A mobile robot drives nose first into a charging dock. This block holds its two contacts in the nose and fills the opening around them. Heights are over the floor; depths are from the vehicle's middle.

- Contacts: brass strips, 42 × 14 × 5 mm, centres 73 mm high and 24 mm to each side. They must stand proud of the block.
- Behind each, a brass sleeve 8 mm across, and 22 long in front of its 11 mm collar, carries current and screw force to a cable lug.
- Shell: opening 200 mm wide and 102 high; its inner face is at about 418 mm.
- Chassis: top at 28 mm, with 4.5 mm holes at depth 389, 70 mm to each side, reached from below.
- A bumper lies in front up to 43 mm high; its back is at 398 mm.
- 48 V, up to 15 A. The bumper takes any knock.
- Visible; 120 a year.

The block has to insulate, follow a stepped space and look finished, at 120 a year. Printed PETG, painted, does that without a mould.

It is 208 mm wide and reaches 105 mm high, so it laps 4 mm behind the opening's sides and 3 mm behind its top. Above the bumper it is 24.5 mm thick, with its face at 416 mm. Below 44 mm it steps back behind the bumper, and a heel 11 mm deep and 22 high makes up the thickness there. Two 3.3 mm holes in the heel take tapping screws from below.

Each strip sits in a pocket 43 × 15 mm and 2.5 deep, so half its thickness stands proud and it can't turn. A wall of 5 mm parts the two poles. The 8.4 mm holes behind let the brass sleeves pass freely. Screw force then runs through metal, and the plastic can't creep and loosen a contact that carries 15 A. A raised bar, 170 × 12 mm, runs above the strips. It stands only 1 mm off the face, which leaves the strips 1.5 proud of it. At 5 mm it would be 2.5 further out than the strips, and a flat contact in the dock that reaches higher than 85 mm would meet the bar and not the brass.

CAD program (FreeCAD, mm):

```python
"""Charging block. z = 0 is its back above the heel, 391.5 from the vehicle's middle, and z points out of the nose; x points to the vehicle's left, and y is the height over the floor."""

import math

import FreeCAD as App
import Part
from FreeCAD import Vector

SHELL_RIM = 43
NOTCH_W = 200
NOTCH_Z = 102
PLATE_Z = 18
PLATE_T = 10
FLOOR = PLATE_Z + PLATE_T
RAIL_CORNER = (257, 127)
RAIL_R = 141
NOSE_X, NOSE_T, NOSE_BAR, NOSE_SCREWS = -416, 24.5, (170, 12, 1, 91), [(-389, -70), (-389, 70)]  # depths from the vehicle's middle are negative here; bar: width, height, depth (less than the strips stand proud), and its middle's height over the floor
NOSE_HEEL = (11, 22)  # the block stands behind the bumper's rail on a heel so deep and high
STRIP, STRIP_Y, STRIP_Z, STRIP_SUNK = (42, 14, 5), 24, 73, 2.5
SLEEVE_D = 8
RAIL_BACK = RAIL_CORNER[0] + RAIL_R

wide, high, deep, level = NOSE_BAR
width = NOTCH_W + 8
part = Part.makeBox(width, NOTCH_Z + 3 - FLOOR, NOSE_T, Vector(-width / 2, FLOOR, 0))
heel = Part.makeBox(width, NOSE_HEEL[1], NOSE_HEEL[0], Vector(-width / 2, FLOOR, -NOSE_HEEL[0]))
part = part.fuse(heel).removeSplitter()

# it reaches over the bumper
part = part.cut(Part.makeBox(2 * NOTCH_W, SHELL_RIM, NOSE_T, Vector(-NOTCH_W, 1, NOSE_X + NOSE_T + RAIL_BACK - 1)))

# the bar: a straight middle between two half cones
r = high / 2
r_top = r - deep * math.tan(math.radians(15))
end = wide / 2 - r
profile = Part.makePolygon([
    Vector(-end, level - r, NOSE_T),
    Vector(-end, level + r, NOSE_T),
    Vector(-end, level + r_top, NOSE_T + deep),
    Vector(-end, level - r_top, NOSE_T + deep),
    Vector(-end, level - r, NOSE_T),
])
bar = Part.Face(profile).extrude(Vector(2 * end, 0, 0))
ends = []
for x, angle in [(-end, 90), (end, -90)]:
    base = Vector(x, level, NOSE_T)
    cone = Part.makeCone(r, r_top, deep, base, Vector(0, 0, 1), 180)
    cone.rotate(base, Vector(0, 0, 1), angle)
    ends.append(cone)
bar = bar.multiFuse(ends).removeSplitter()
part = part.fuse(bar).removeSplitter()

for x in (-STRIP_Y, STRIP_Y):
    length, height = STRIP[0] + 1, STRIP[1] + 1
    part = part.cut(Part.makeBox(length, height, 2 * STRIP_SUNK, Vector(x - length / 2, STRIP_Z - height / 2, NOSE_T - STRIP_SUNK)))
    part = part.cut(Part.makeCylinder(SLEEVE_D / 2 + 0.2, NOSE_T + 2, Vector(x, STRIP_Z, -1)))

for x, y in NOSE_SCREWS:
    part = part.cut(Part.makeCylinder(1.65, 18, Vector(y, FLOOR, NOSE_X + NOSE_T - x), Vector(0, 1, 0)))

result = part.removeSplitter()
Part.show(result)
```
